This is the front frame of a hand-held robot control panel. It holds the touch display and closes the housing.

Requirements:
- Housing outline 330 × 205 mm with 8 mm corner radii; the frame ends flush with it.
- Threaded inserts M4 in the housing, measured from the centre: x = ±80 and ±158, y = ±95.5.
- Display glass 305 × 178 mm, 0.62 kg, centred behind the frame and bonded to it with tape. The visible area needs at least 290 × 163 mm.
- The bond must survive a 50 g knock.
- Hands and sleeves rub over the front all day; no sharp edges.
- The panel is 32 mm thick in all, and the housing takes 29 of that.
- 150 frames a year.

A flat frame needs no forming, so it is laser-cut from 3 mm 5052 and powder-coated black. The sheet's stiffness protects the glass edge better than a thin plastic rim would.

The window is 295 × 167 mm. That leaves the glass overlapped by 5 mm at the sides and 5.5 mm above and below, about 5000 mm² for the tape. A 50 g knock on 0.62 kg gives 304 N, or 0.06 MPa on the bond.

Eight 4.5 mm holes match the inserts. They lie outside the glass, so the screws never touch it and the display comes away with the frame.

A 0.5 mm chamfer runs round the outline and the window on the front, to take off the laser's edge where hands rub and help the coating cover the corner.

The model, in CadQuery:

```python
"""Pendant bezel. The origin is the middle of its upper edge, on the back, so its centre lies at y = -102.5; z points to the front."""

import cadquery as cq


def corners(x, y, centre=(0, 0)):
    return [(centre[0] + i * x, centre[1] + j * y) for i in (-1, 1) for j in (-1, 1)]


LEAD = 0.5  # chamfer round the outline and the window, on the front
CLEARANCE = {3: 3.4, 4: 4.5, 5: 5.5, 6: 6.6, 8: 9, 10: 11, 12: 13.5, 16: 17.5}
WINDOW_R = 2
PENDANT_W = 330
PENDANT_H = 205
PENDANT_R = 8
BEZEL_T = 3
SCREEN = (295, 167)
BEZEL_SCREWS = corners(PENDANT_W / 2 - 7, PENDANT_H / 2 - 7, (0, -PENDANT_H / 2)) + corners(80, PENDANT_H / 2 - 7, (0, -PENDANT_H / 2))


def panel(width, height, radius):
    return (
        cq.Workplane("XY", origin=(0, -PENDANT_H / 2, 0))
        .rect(width, height)
        .extrude(BEZEL_T)
        .edges("|Z")
        .fillet(radius)
    )


bezel = (
    panel(PENDANT_W, PENDANT_H, PENDANT_R)
    .cut(panel(*SCREEN, WINDOW_R))
    .faces(">Z")
    .edges()
    .chamfer(LEAD)
    .faces(">Z")
    .workplane(origin=(0, 0, BEZEL_T))
    .pushPoints(BEZEL_SCREWS)
    .hole(CLEARANCE[4])
)

result = bezel
```
